- Carries 30 A from a fuse cap to a wire terminal in a rail fuse holder, in air up to 60 °C.
- Datum: x from the holder's middle, z from its underside, mm.
- Fuse cap: 10.3 diameter. Its axis passes (−13.1, 44.2) and falls 10° toward +x. The cap's end lies 1.9 mm outward of that point.
- The cap swings in from above, at 54° to its axis and toward the holder's middle, and must click home and stay on that axis.
- A separate steel spring, 5.5 wide, clasps the contact from below and presses its sides inward.
- Terminal: screw axis at x −34.5. The conductor lands at z 22.4, inside a clamp 9 wide and 8 long; a 1 mm pad lies above.
- The case leaves a vertical passage just inboard of x −29.1 between the two levels.
- Needed: 300,000 a year.

One strip does the whole job, so there is no joint to heat up. ETP copper conducts best for its price, and silver plating keeps the contact faces good. A progressive die blanks and bends it from 0.8 mm strip, with 1 mm inside radii at the ordinary bends.

The tail is 8 mm wide: 30/(0.8 × 8) = 4.7 A/mm². It follows the cap's 10° slant, drops about 10 mm through the passage, and turns out into the clamp.

The jaws are 6 mm wide, with seats curved to the cap's 5.15 mm radius and standing 10.05 mm apart. Above them the lips close to about 9.5 mm, so the cap snaps past and is held on its axis. Each lip moves about 0.4 mm: 1.5 × 0.8 × 0.4/16.4² = 0.18% strain, which hard-rolled copper should stand. The ends flare by 22° to lead the cap in, and their corners are clipped.

CAD program (build123d, mm):

```python
"""Long clip. Its seats are curved to the cap, which snaps in past their lips.

The origin is on the base's underside at the middle of the jaws, 14.5 below the cap's axis: x -15.6, z 29.9 in the holder.
Here x runs along the cap, so it falls 10 degrees toward the holder's +x, and z is square to it.
"""

from math import cos, radians, sin, tan
from build123d import *

half_width = 9
tail_z = 22.4
tail_width = 8
tail_end = 39.1
cap_d = 10.3
clip_t, clip_r, jaw_width, jaw_gap, jaw_corner, flare, flare_length = 0.8, 1, 6, 10.05, 1.2, 22, 1.8
jaw_reach = 11
jaw_lean = 1
stem_x = 28.5
seat_reach, seat_angle, seat_flank, long_clip_u = 14.5, 10, 2.3, -17.1
pivot = Vector(12, 56.5)
fuse_slant = 10
pivot_u = 5.5
pivot_v = 16.5


def way(angle, length=1):
    return Vector(cos(radians(angle)), sin(radians(angle))) * length


def uv(u, v):
    """A point of the fuse's frame in the side view of the shut holder."""
    return pivot + way(-fuse_slant, u - pivot_u) + way(90 - fuse_slant, v - pivot_v)


def to_uv(point):
    """A point of that side view in the fuse's frame."""
    return Vector(pivot_u, pivot_v) + (Vector(point) - pivot).rotate(Axis.Z, fuse_slant)


def outline(corners):
    """A face through corners (x, y) or (x, y, radius)."""
    face = Face(Wire.make_polygon([tuple(c)[:2] for c in corners]))
    for x, y, r in (tuple(c) for c in corners if len(tuple(c)) == 3 and tuple(c)[2]):
        face = face.fillet_2d(r, [face.vertices().sort_by_distance((x, y, 0))[0]])
    return face if face.normal_at().Z > 0 else -face


def both_sides(half):
    return [(-p[0], p[1]) for p in map(tuple, reversed(half))] + [tuple(p)[:2] for p in half]


def strip(line, t, radii):
    """The section of bent strip along a middle line, with one inside radius or one for each bend."""
    with BuildSketch(mode=Mode.PRIVATE) as section:
        with BuildLine():
            FilletPolyline(*line, radius=[r + t / 2 for r in radii] if isinstance(radii, list) else radii + t / 2)
        trace(line_width=t)
    return section.sketch


arm_u = (clip_t / 2 - stem_x - uv(0, clip_t / 2 - seat_reach).X) / cos(radians(fuse_slant))
crest = Vector(jaw_gap / 2 + clip_t / 2, jaw_reach)
jaw_root = crest + Vector(tan(radians(jaw_lean)), -1) * (jaw_reach - clip_t / 2)
seat = Vector(crest.X + (cap_d + clip_t) / 2 * (1 / cos(radians(seat_angle)) - 1), seat_reach)
waist, lip = seat + way(-90 - seat_angle, seat_flank), seat + way(90 + seat_angle, seat_flank)
long_jaws = both_sides([jaw_root, waist, seat, lip, lip + way(90 - flare, flare_length)]), [clip_r, cap_d / 2, *[clip_r] * 4, cap_d / 2, clip_r]
tail_mid = tail_z + clip_t / 2
long_tail = [(jaw_width / 2, clip_t / 2), (arm_u - long_clip_u, clip_t / 2),
             *[tuple(to_uv((x, tail_mid)) - (long_clip_u, -seat_reach))[:2] for x in (clip_t / 2 - stem_x, -tail_end)]]
jaws = long_jaws
tail = long_tail

line, radii = jaws
corner_z = line[0][1] - jaw_corner
with BuildPart() as part:
    with BuildSketch(Plane.YZ):
        add(strip(line, clip_t, radii))
    extrude(amount=jaw_width, both=True)
    with BuildSketch(Plane.XZ):
        add(outline([*both_sides([(jaw_width / 2, -1), (jaw_width / 2, corner_z)]), (0, corner_z + jaw_width / 2)]))
    extrude(amount=half_width, both=True, mode=Mode.INTERSECT)
    with BuildSketch(Plane.XZ):
        add(strip(tail, clip_t, clip_r))
    extrude(amount=tail_width / 2, both=True)

result = part.part
```
